Inside a servo motor, this wall carries the rear bearing, holding brake and encoder, and centres the rear casting on the housing. Datum: its front face, on the housing's shoulder; angles from the right, seen from the shaft end.

- Housing: 78 bore, covering the first 11. M3 threads on radius 34.8 at 45°, 135°, 225° and 315°; 3 mm dowel at 270°.
- Rear casting: 78 bore from 11 to 16.5. Both joints have 75 x 1.5 O-rings.
- Bearing: 35 x 11, front face 2 behind, free to move 0.5 forward. A wave spring, 2 long at 90 N, pushes it.
- Brake, in front: 30.94 pilot, 1 long; M4 threads on radius 27 at 60°, 120°, 240° and 300°. 4.5 N m.
- Encoder: plate 19 behind, M3 screws 23.5 above and below the axis.
- Plugs pass within radius 35.5: 18.7 x 8 on the right, 6 x 4.5 on the left.

About 95 °C; 3,000 a year.

Bosses, windows and a hollow back suit die-casting, so it is A380, with the fits turned afterwards.

The rim is 77.97 mm across and 16 long: 11 in the housing and 5 in the rear casting. The last 0.5 mm stays free, so the outer joint can close. One groove serves each joint, and 1.2 mm of room squeezes the 1.5 mm ring by 20%.

The bearing seat stops at a lip 1.5 behind the front face, which gives the 0.5 mm of float. Behind the spring a groove takes a retaining ring. The hub is 43 mm across, so 4 mm thick round the bearing. The lip's 31 mm bore also centres the brake.

The web is 4 mm. Bosses lengthen it to 6 for the brake's screws and 16 for the housing's. The dowel alone could take the brake's torque: 4.5 / 0.0348 = 129 N. The right window is 22 mm high, and the left one is a curved slot 6.8 mm wide; both leave room for a sleeve.

The model, in CadQuery:

```python
"""Rear shield. Carries the rear bearing, the brake and the encoder, and centres the rear casting on the housing.

Its front face is at z = 0, and z points to the shaft's end; the X_ values count from the motor's mounting face."""

import cadquery as cq
from math import asin, cos, degrees, radians, sin, tan

PITCH = {2.5: 0.45, 3: 0.5, 4: 0.7, 5: 0.8, 8: 0.75}
CLEAR = {2.5: 2.9, 3: 3.4, 4: 4.5}
DOWEL_FREE = 3.03
GROOVE_D, GROOVE_W = 75.6, 2
LEAD_IN = 0.5
BORE_D = 78
SPIGOT_D = 77.97
INNER_RIB_R = 34.8
SHIELD_SCREW_TURNS = (45, 135, 225, 315)
SHIELD_DOWEL_TURN = 270
X_SHIELD, SHIELD_L, SHIELD_WEB, SHIELD_RIM_R = -109, 16, 4, 35.6
SHIELD_GROOVES = (-6, -12.2)
SHIELD_HUB_D, SHIELD_HUB_L = 43, 19
REAR_BEARING = (15, 35, 11)  # 6202
X_REAR_BEARING = -111  # its front face
X_WAVE = X_REAR_BEARING - REAR_BEARING[2]
WAVE_L, REAR_FLOAT, REAR_LIP_D = 2, 0.5, 31  # the outer ring floats as the housing warms
REAR_GROOVE_D, REAR_GROOVE_W = 37, 1.6  # DIN 472, 35
WINDOW_R, FAR_WINDOW, NEAR_WINDOW = 35.5, (23.2, 22), (6.8, 16)  # the leads' plugs pass them: inner edge and height; width and arc
BRAKE_SCREW_R = 27
BRAKE_SCREW_TURNS = (60, 120, 240, 300)
ENCODER_SCREW_R = 23.5


def polar(r, angle):
    return r * cos(radians(angle)), r * sin(radians(angle))


def outline(points):
    """A closed outline; a third number is that corner's radius."""
    sketch = cq.Sketch().polygon([p[:2] for p in [*points, points[0]]])
    for p in points:
        if len(p) > 2:
            sketch = sketch.vertices(cq.NearestToPointSelector((p[0], p[1], 0))).fillet(p[2]).reset()
    return sketch


def turned(profile):
    """Revolves a profile of (r, z) about z."""
    return cq.Workplane("XZ").placeSketch(outline(profile)).revolve(360, (0, 0, 0), (0, 1, 0))


def tube(inner, outer, z0, z1):
    return cq.Workplane(origin=(0, 0, z0)).circle(outer / 2).circle(inner / 2).extrude(z1 - z0)


def drill_point(d):
    return d / 2 / tan(radians(59))


def tap_drill(d, depth):
    """Diameter and depth of the hole for a thread of that depth."""
    return d - PITCH[d], depth + 2 * PITCH[d]


def tapped(places, d, depth, z):
    """Tapped holes that rise from a rear face at z."""
    core, deep = tap_drill(d, depth)
    hole = turned([(0, z), (d / 2, z), (d / 2, z + depth), (core / 2, z + depth), (core / 2, z + deep), (0, z + deep + drill_point(core))])
    holes = cq.Workplane()
    for u, v in places:
        holes = holes.add(hole.translate((u, v, 0)))
    return holes.combine()


def bored(places, d, z0, z1):
    return cq.Workplane(origin=(0, 0, z0)).pushPoints(places).circle(d / 2).extrude(z1 - z0)


def far_window(z, inset):
    edge, high = FAR_WINDOW
    corner = 1.8
    r = corner - inset
    # centres of the corners' arcs
    x0, y = edge + corner, high / 2 - corner
    turn = degrees(asin(y / (WINDOW_R - corner)))
    x1 = polar(WINDOW_R - corner, turn)[0]
    return (
        cq.Workplane(origin=(0, 0, z))
        .moveTo(x0 - r, -y)
        .lineTo(x0 - r, y)
        .tangentArcPoint((x0, y + r), relative=False)
        .lineTo(x1, y + r)
        .tangentArcPoint(polar(WINDOW_R - inset, turn), relative=False)
        .threePointArc((WINDOW_R - inset, 0), polar(WINDOW_R - inset, -turn))
        .tangentArcPoint((x1, -y - r), relative=False)
        .lineTo(x0, -y - r)
        .tangentArcPoint((x0 - r, -y), relative=False)
        .close()
        .val()
    )


def near_window(z, inset):
    wide, arc = NEAR_WINDOW
    inner, outer = WINDOW_R - wide + inset, WINDOW_R - inset
    start, end = 180 - arc / 2, 180 + arc / 2
    return (
        cq.Workplane(origin=(0, 0, z))
        .moveTo(*polar(inner, start))
        .threePointArc(polar(inner, 180), polar(inner, end))
        .tangentArcPoint(polar(outer, end), relative=False)
        .threePointArc(polar(outer, 180), polar(outer, start))
        .tangentArcPoint(polar(inner, start), relative=False)
        .close()
        .val()
    )


def lead_window(window):
    """The motor's leads pass the far window, on the right, and the brake's the near one, on the left."""
    inset = SHIELD_WEB * tan(radians(2))
    return cq.Workplane(obj=cq.Solid.makeLoft([window(0, 0), window(-SHIELD_WEB, inset)], True))


SHIELD_SCREWS = [polar(INNER_RIB_R, turn) for turn in SHIELD_SCREW_TURNS]
SHIELD_DOWEL = polar(INNER_RIB_R, SHIELD_DOWEL_TURN)
BRAKE_SCREWS = [polar(BRAKE_SCREW_R, turn) for turn in BRAKE_SCREW_TURNS]
ENCODER_SCREWS = [(0, side * ENCODER_SCREW_R) for side in (-1, 1)]
BRAKE_BOSS_L, ENCODER_TAP = 6, 7
REAR_GROOVE = X_WAVE - WAVE_L + 0.1 - X_SHIELD
SHIELD_RIM = [(SPIGOT_D / 2 - LEAD_IN, -SHIELD_L), (SPIGOT_D / 2, 2 * LEAD_IN - SHIELD_L), (SPIGOT_D / 2, -2 * LEAD_IN), (SPIGOT_D / 2 - LEAD_IN, 0)]
REAR_LIP = X_REAR_BEARING + REAR_FLOAT - X_SHIELD
REAR_SEAT = [(REAR_BEARING[1] / 2 + LEAD_IN, -SHIELD_HUB_L), (REAR_BEARING[1] / 2, LEAD_IN - SHIELD_HUB_L), (REAR_BEARING[1] / 2, REAR_LIP), (REAR_LIP_D / 2, REAR_LIP), (REAR_LIP_D / 2, 0)]
SHIELD_HOLLOW = [(SHIELD_HUB_D / 2 - 0.5, -SHIELD_HUB_L), (SHIELD_HUB_D / 2, -SHIELD_WEB, 1.5), (SHIELD_RIM_R, -SHIELD_WEB), (SHIELD_RIM_R + 0.45, -SHIELD_L)]

shield = turned([*REAR_SEAT[::-1], *SHIELD_HOLLOW, *SHIELD_RIM])

# For the brake's screws, the encoder's screws, and its own screws and dowel
for places, d, length in ((BRAKE_SCREWS, 9, BRAKE_BOSS_L), (ENCODER_SCREWS, 8.5, SHIELD_HUB_L), ([*SHIELD_SCREWS, SHIELD_DOWEL], 7.5, SHIELD_L)):
    bosses = cq.Workplane(origin=(0, 0, 1 - SHIELD_WEB)).pushPoints(places).circle(d / 2).extrude(SHIELD_WEB - 1 - length, taper=2)
    shield = shield.union(bosses)

for z in SHIELD_GROOVES:
    shield = shield.cut(tube(GROOVE_D, BORE_D + 1, z, z - GROOVE_W))

result = (
    shield.cut(tube(REAR_BEARING[1] - 1, REAR_GROOVE_D, REAR_GROOVE, REAR_GROOVE - REAR_GROOVE_W))
    .cut(lead_window(far_window))
    .cut(lead_window(near_window))
    .cut(bored(BRAKE_SCREWS, CLEAR[4], 0, -BRAKE_BOSS_L))
    .cut(bored(SHIELD_SCREWS, CLEAR[3], 0, -SHIELD_L))
    .cut(bored([SHIELD_DOWEL], DOWEL_FREE, 0, -SHIELD_L))
    .cut(tapped(ENCODER_SCREWS, 3, ENCODER_TAP, -SHIELD_HUB_L))
)
```
